Each side of a boat's cabin has one fixed window, so 60 panes are needed a year. The opening is in a flat plastic wall 5 mm thick. From its lower aft corner, its sharp corners lie at (0, 0), (1,235, 0), (945, 472) and (-85, 494) mm, forward and up, and all are rounded to 50 mm. A bought H-section glazing rubber goes round it: one groove takes the wall, the other a 4 mm pane, with 5 mm of rubber between the two edges and lips that lap the pane by 9 mm. People lean on the window and knock rods against it; it stands in full sun, and sleepers want some privacy.

Knocks rule out glass and make acrylic a risk, so I choose tinted polycarbonate; the tint gives shade and privacy. Bare polycarbonate yellows and turns brittle in full sun, and would then crack at a knock, so the sheet must be a grade with UV protection on both faces: either one may end up outside. The rubber sets the thickness at 4 mm.

The outline is the opening drawn in by 5 mm all round, which turns the 50 mm corners into 45 mm ones. The rubber bends round those without creasing. I leave the edge plain, with no holes: polycarbonate grows about 0.065 mm per metre and kelvin, so 1.3 m over 40 K gives 3.4 mm, and a screwed pane would crack at its holes. In the rubber it can move, and the 9 mm lips still hold it.

A router cuts the shape from flat sheet with no tool of its own. Because the pane is flat and the same on both faces, one part serves port and starboard when turned over.

CAD program (OpenSCAD, mm):

```openscad
// Side pane.
//
// X points forward and Y up the wall; the opening's lower aft corner, before rounding, is at (3645, 210).

$fn = 96;

PANE_T = 4;
GASKET_WEB = 5;
WINDOW_R = 50;
SIDE_WINDOW = [[3645, 210], [4880, 210], [4590, 682], [3560, 704]];

// An outline with round corners, grown all round.
module rounded(corners, radius, grow = 0) {
    offset(r = radius + grow)
        offset(delta = -radius)
            polygon(corners);
}

linear_extrude(height = PANE_T, center = true)
    rounded(SIDE_WINDOW, WINDOW_R, -GASKET_WEB);
```
